This part joins the two legs of a wheeled server lifter and carries its column. Take the middle of its top front edge as datum, x rearward.

The legs' inner faces are at 217.5 mm either side. The legs are 50 mm high there, and their tops are level with the datum. The column is a steel channel 98 mm wide, welded on top. Its 4 mm web stands at x = 0 to 4, its flanges run back to x = 92, and a tie plate 140 mm wide closes it at x = 92 to 97.

The column brings down 1.2 kN and a forward moment of about 350 N m, which twists this part between the legs. Two battery straps are each held by an M5 bolt, put in from above at x = 52, 162 mm either side of the middle. Indoor use; 400 a year.

The main load is twist, so I want a closed section. I use S235 box tube, 100 x 50 x 3 mm, sawn to 435 mm to fit between the legs. Each half takes 175 N m, which gives 175,000 / (2 x 97 x 47 x 3), or about 6 MPa of shear. The section has plenty in hand.

The 100 mm width comes from the column. Its web then stands over the tube's front wall, and its tie plate just inside the rear wall, so the pull goes into upright walls and not into the middle of a thin top. The 50 mm height matches the legs.

The strap bolts need threads where no hand can reach inside. Two 7 mm holes in the top wall take M5 blind rivet nuts. The legs shut both ends, so two 5 mm vents in the rear wall, 55 mm either side of the middle, let hot gas out during welding and coating. The tube is powder coated after welding.

The model, in CadQuery:

```python
"""Crossmember.

The origin is the centre of the tube's left end; x runs along the tube, y forward and z up.
The brief's datum, the middle of the top front edge, lies at (217.5, 50, 25).
"""

import cadquery as cq

SIDES = (-1, 1)
LEG, CROSS = (25, 50, 2), (100, 50, 3)
LEG_Y = 230
CROSS_L = 2 * LEG_Y - LEG[0]
VENT_D = 5
CROSS_VENT_Y = 55
RIVET_HOLE = 7
POST_W = 98
POST_Y = POST_W / 2
BATTERY = (65, 94, 151)
BATTERY_X = 52
PAD_GAP = 4
BATTERY_Y = POST_Y + PAD_GAP + BATTERY[1] / 2
STRAP_Y = BATTERY_Y + BATTERY[1] / 2
STRAP_SCREW_Y = STRAP_Y + 15


def box_tube(size, length):
    """Box tube along x."""
    w, h, wall = size
    outer = cq.Workplane("YZ").rect(w, h).extrude(length).edges("|X").fillet(2 * wall)
    inner = (
        cq.Workplane("YZ")
        .rect(w - 2 * wall, h - 2 * wall)
        .extrude(length)
        .edges("|X")
        .fillet(wall)
    )
    return outer.cut(inner)


STRAP_HOLES = [(CROSS_L / 2 + s * STRAP_SCREW_Y, CROSS[0] / 2 - BATTERY_X) for s in SIDES]
CROSS_VENTS = [(CROSS_L / 2 + s * CROSS_VENT_Y, 0) for s in SIDES]

strap_holes = (
    cq.Workplane("XY", origin=(0, 0, CROSS[1] / 2))
    .pushPoints(STRAP_HOLES)
    .circle(RIVET_HOLE / 2)
    .extrude(-CROSS[2])
)
vents = (
    cq.Workplane("XZ", origin=(0, -CROSS[0] / 2, 0))
    .pushPoints(CROSS_VENTS)
    .circle(VENT_D / 2)
    .extrude(-CROSS[2])
)

result = box_tube(CROSS, CROSS_L).cut(strap_holes).cut(vents)
```
